This is the rear half of a two-finger gripper's body; 4,000 a year. The front half has the same outline and M3 threads at ±21.5, 19 and 49 down. Zero is the tilt axis in the parting plane, measured down, sideways and deep.

- Hexagon axle, 12 mm across flats, on zero; M3 screws at ±13.5.
- Tilt lock: 4 mm pins enter the sides on 13 mm radius, at 15, 45, 75 and 105° from straight down.
- Finger pivots, 4 mm pins: ±19.5 at 77 down, ±10 at 93.5. The fingers are 8 deep at the outer pivots and 8.3 at the inner; their guards and rivets, which pass clear of the pivots, reach 10.4.
- Motor flange, 28 mm wide and 6 mm thick, 57 to 63 down, 13 deep, M3 at ±11. Its screw pulls 440 N, at its peak 500 N, shared by both halves.
- Nut, with a 6 mm tongue reaching 14 deep, travels between 66 and 93 down.
- Board: M2 at ±13.5, 11 down, 12 deep.
- Socket M10 × 0.75 in one side, 29 down, 7.5 deep.
- Finger cables leave through both sides in the parting plane, 65 down, in grommets for a 4 mm hole.

Ears leave 57 mm width at the top, and the bracket between them lies 18.5 above zero. The body tilts 90° each way.

The shell is a thin box full of seats and bosses, so it is die-cast in A380 with 2.5 mm walls and 1.5° draft. All that is cast is symmetrical left to right, so the same casting, turned round, can also be finished as the front half and one die serves both.

It is 18 mm deep and 55 mm wide, swelling to 65 mm round the finger pivots. Its top is rounded about the tilt axis so that it can swing.

The motor's thrust should not hang on two small screws. The flange sits in grooves 2 mm deep in two saddles 7 mm wide. The flange covers 6.5 mm of each, so half of the peak 500 N on 26 mm² presses with 9.6 MPa. The nut's tongue runs in a 6.03 mm slot in a cast rail, which stops the nut from turning with the screw.

The pivot holes are reamed to 3.98 mm, so the pins press in here and the front half only slips over them. The shell screws are countersunk from behind.

The model, in CadQuery:

```python
"""Back shell. The tilt axis lies at z = -45 in the parting plane y = 0; down is -z and deep is -y."""

import math
import cadquery as cq

DRAFT = 1.5
PRESS = 0.01
RUNNING_PLAY = 0.03
PITCH = {2: 0.4, 2.5: 0.45, 3: 0.5, 4: 0.7, 5: 0.8, 6: 1}
CLEAR = {2: 2.4, 2.5: 2.9, 3: 3.4, 4: 4.5, 5: 5.5, 6: 6.6}
SUNK_SEAT = 5.9
BRACKET_Z = -26.5
TILT_Z = -45
AXLE_FLATS = 12
AXLE_SCREWS = 13.5
INDEX_CIRCLE = 13
INDEX_STEP = 30
INDEX_D = 4
BODY_W, BODY_T, BODY_BULGE, BODY_END, BODY_WALL, BODY_EDGE = 27.5, 18, 32.5, -147, 2.5, 3  # half widths
PLUG_Y, PLUG_Z, PLUG_SEAT, GROMMET_Z, FINGER_CABLE_D = 7.5, -74, 27, -110, 2
PANEL_THREAD = 10
OUTER_PIVOT = (19.5, -122)
INNER_PIVOT = (10, -138.5)
LINK_W = 16
PIN_D = 4
PIN_PLAY = 0.05
INNER_W = 16.6
END_PLAY = 0.15
GUARD_T = 1.5
RIVET_HEAD = 0.6
MOTOR_Z = -108
MOTOR_R = 12
MOTOR_FLANGE = 6
MOTOR_SCREWS = 11
SADDLE_W, SADDLE_L, SADDLE_BITE, SADDLE_PLAY = 7, 12, 2, 0.06  # the motor's flange sits in grooved saddles of both shells, which take the screw's thrust
TONGUE_W = 6
TONGUE_END = 14
RAIL_W = 10.4
RAIL_TOP = 10.5
RAIL_LENGTH = 27
SHELL_SCREWS = [(x, z) for x in (-21.5, 21.5) for z in (-64, -94)]
GRIP_BOARD_Y = 12
GRIP_BOARD_Z = -59
GRIP_BOARD_SCREWS = ((-13.5, 3), (13.5, 3))


def sin(degrees):
    return math.sin(math.radians(degrees))


def cos(degrees):
    return math.cos(math.radians(degrees))


def tan(degrees):
    return math.tan(math.radians(degrees))


def frame(origin, x, z):
    return cq.Location(cq.Plane(origin=origin, xDir=x, normal=z))


def outline(corners):
    """A closed sketch. A corner's third number rounds it."""
    points = [tuple(c[:2]) for c in corners]
    sketch = cq.Sketch().polygon(points + points[:1])
    for u, v, size in (c for c in corners if len(c) == 3):
        sketch = sketch.reset().vertices(cq.NearestToPointSelector((u, v, 0))).fillet(size)
    return sketch.reset()


def rounded(places, width, length):
    """Rectangles with rounded corners."""
    return cq.Sketch().push(places).rect(width, length).reset().vertices().fillet(1.5).reset()


def turned(section):
    return cq.Workplane("XZ").polyline(section).close().revolve(360, (0, 0, 0), (0, 1, 0)).val()


def drilled(d, depth, thread=0):
    """The room of a blind hole going down from the origin; with thread, tapped so deep."""
    core = (d - PITCH[d]) / 2 if thread else d / 2
    tapped = [(d / 2, -thread), (core, -thread)] if thread else []
    return turned([(0, 1), (d / 2, 1), *tapped, (core, -depth), (0, -depth - core * tan(20))])


def countersunk(depth):
    """The room of an M3 countersunk screw going down from the origin."""
    seat, hole = SUNK_SEAT / 2, CLEAR[3] / 2
    return turned([(0, 0.3), (seat + 0.3, 0.3), (hole, hole - seat), (hole, -depth), (0, -depth)])


def body_outline(inset=0):
    half = [
        (BODY_W - inset, BRACKET_Z + 5),
        (BODY_W - inset, OUTER_PIVOT[1] + 11, 14 + inset),
        (BODY_BULGE - inset, OUTER_PIVOT[1] + 2, 12 - inset),
        (BODY_BULGE - 1 - inset, INNER_PIVOT[1] + 3 + inset / 2, 16 - inset),
        (OUTER_PIVOT[0] - inset / 2, BODY_END + inset, 16 - inset),
    ]
    return [(-x, *rest) for x, *rest in half] + half[::-1]


def shell_body(inset=0):
    """One half of the gripper's body, still solid, rounded about the tilt axis at its top."""
    depth = BODY_T - inset
    side = [(1, TILT_Z + depth), (-depth, TILT_Z + depth - 0.6, depth - 0.5), (-depth, BODY_END - 5), (1, BODY_END - 5)]
    return (
        cq.Workplane("XZ")
        .placeSketch(outline(body_outline(inset)))
        .extrude(depth, taper=DRAFT)
        .intersect(cq.Workplane("YZ").placeSketch(outline(side)).extrude(2 * BODY_BULGE, both=True))
        .faces()
        .filter(lambda f: abs(f.Center().x) < 1 and f.normalAt().y < -0.3)
        .edges()
        .filter(lambda e: abs(e.Center().x) > 1 or e.Center().z < INNER_PIVOT[1])
        .fillet(max(BODY_EDGE - inset, 1))
    )


def index_place(x, angle):
    """A place on the tilt's index circle, so far from straight down toward +y, with z outward."""
    return frame((x, INDEX_CIRCLE * sin(angle), TILT_Z - INDEX_CIRCLE * cos(angle)), (0, 1, 0), (x, 0, 0))


INDEX_HOLES = [index_place(side * BODY_W, -INDEX_STEP * (k + 0.5)) for side in (1, -1) for k in range(4)]


def on_shell(x, z, y=0):
    """A place y deep from the shell's parting face, with z into the shell."""
    return frame((x, -y, z), (1, 0, 0), (0, -1, 0))


def in_shell(x, z, y=0):
    """A place y deep from the shell's parting face, with z out of the shell's open side."""
    return frame((x, -y, z), (1, 0, 0), (0, 1, 0))


PIVOTS = [(side * x, z) for x, z in (OUTER_PIVOT, INNER_PIVOT) for side in (1, -1)]
MOTOR_PADS = [(side * MOTOR_SCREWS, MOTOR_Z + MOTOR_FLANGE / 2) for side in (1, -1)]
BOARD_PADS = [(x, GRIP_BOARD_Z + z) for x, z in GRIP_BOARD_SCREWS]
AXLE_PADS = [(side * AXLE_SCREWS, TILT_Z) for side in (1, -1)]
FINGER_SLOT = INNER_W / 2 + GUARD_T + RIVET_HEAD + 0.4
PAD_RELIEF = AXLE_FLATS / 2 + 0.3
MOTOR_SEAT = MOTOR_R + 1
SADDLE_TOP = MOTOR_SEAT - SADDLE_BITE
RAIL_Z = MOTOR_Z - 0.8 - RAIL_LENGTH / 2


def shell_room():
    """What the die's core leaves open in a gripper shell: the hollow, the finger slot and the notches."""
    finger_slot = (
        cq.Workplane("XZ", origin=(0, 0, OUTER_PIVOT[1] + 6 - 36 / 2))
        .rect(2 * BODY_BULGE + 8, 36)
        .extrude(FINGER_SLOT, taper=3)
    )
    axle_notch = (
        cq.Workplane("YZ", origin=(0, 0, TILT_Z))
        .transformed(rotate=(0, 0, 90))
        .polygon(6, 2 * PAD_RELIEF / cos(30))
        .extrude(BODY_BULGE + 2, both=True)
    )
    cable_notch = (
        cq.Workplane("YZ", origin=(0, 0, GROMMET_Z))
        .circle(FINGER_CABLE_D)
        .extrude(BODY_BULGE + 2, both=True)
    )
    room = shell_body(BODY_WALL).union(finger_slot).union(axle_notch).union(cable_notch)

    screw_posts = (
        cq.Workplane("XZ")
        .pushPoints([(math.copysign(BODY_W, x), z) for x, z in SHELL_SCREWS])
        .slot2D(2 * (BODY_W - abs(SHELL_SCREWS[0][0])) + 6.4, 6.4)
        .extrude(BODY_T - 1, taper=-DRAFT)
    )
    room = room.cut(screw_posts)

    pivots = [(PIVOTS[:2], 4.2, LINK_W / 2 + END_PLAY), (PIVOTS[2:], 4.2, INNER_W / 2 + END_PLAY)]
    for places, r, tip in (*pivots, (BOARD_PADS, 2.5, GRIP_BOARD_Y), (AXLE_PADS, 3.5, AXLE_FLATS / 2)):
        bosses = (
            cq.Workplane("XZ")
            .workplane(offset=tip)
            .pushPoints(places)
            .circle(r)
            .extrude(BODY_T - 1 - tip, taper=-DRAFT)
        )
        room = room.cut(bosses)

    saddles = (
        cq.Workplane("XZ")
        .workplane(offset=SADDLE_TOP)
        .placeSketch(rounded(MOTOR_PADS, SADDLE_W, SADDLE_L))
        .extrude(BODY_T - 1 - SADDLE_TOP, taper=-DRAFT)
    )
    rail = (
        cq.Workplane("XZ")
        .workplane(offset=RAIL_TOP)
        .placeSketch(rounded([(0, RAIL_Z)], RAIL_W, RAIL_LENGTH))
        .extrude(BODY_T - 1 - RAIL_TOP, taper=-DRAFT)
    )
    return room.cut(saddles).cut(rail)


def gripper_shell(pin_hole, holes):
    shell = shell_body().cut(shell_room())
    pins = [drilled(pin_hole, depth).moved(in_shell(x, z, LINK_W / 2)) for (x, z), depth in zip(PIVOTS, (7.5, 7.5, 11, 11))]
    index = [drilled(INDEX_D + PIN_PLAY, BODY_WALL + 1).moved(place) for place in INDEX_HOLES]
    for hole in pins + index + holes:
        shell = shell.cut(hole)
    return shell


def saddle_grooves(floor):
    return cq.Workplane("XZ").pushPoints(MOTOR_PADS).rect(SADDLE_W + 1, MOTOR_FLANGE + SADDLE_PLAY).extrude(floor)


socket = frame((-PLUG_SEAT, -PLUG_Y, PLUG_Z), (0, 0, 1), (-1, 0, 0))
tongue_groove = (
    cq.Workplane("XZ", origin=(0, 0, RAIL_Z))
    .rect(TONGUE_W + RUNNING_PLAY, RAIL_LENGTH + 2)
    .extrude(TONGUE_END + 0.5)
)

result = gripper_shell(
    PIN_D - 2 * PRESS,
    [countersunk(BODY_T + 1).moved(on_shell(x, z, BODY_T)) for x, z in SHELL_SCREWS + MOTOR_PADS + AXLE_PADS]
    + [drilled(2, 4.7, 4).moved(in_shell(x, z, GRIP_BOARD_Y)) for x, z in BOARD_PADS]
    + [saddle_grooves(MOTOR_SEAT), tongue_groove]
    + [turned([(0, 2), (PANEL_THREAD / 2 + 1, 2), (PANEL_THREAD / 2 + 1, 0), (PANEL_THREAD / 2, 0), (PANEL_THREAD / 2, -4), (0, -4)]).moved(socket)],
)
```
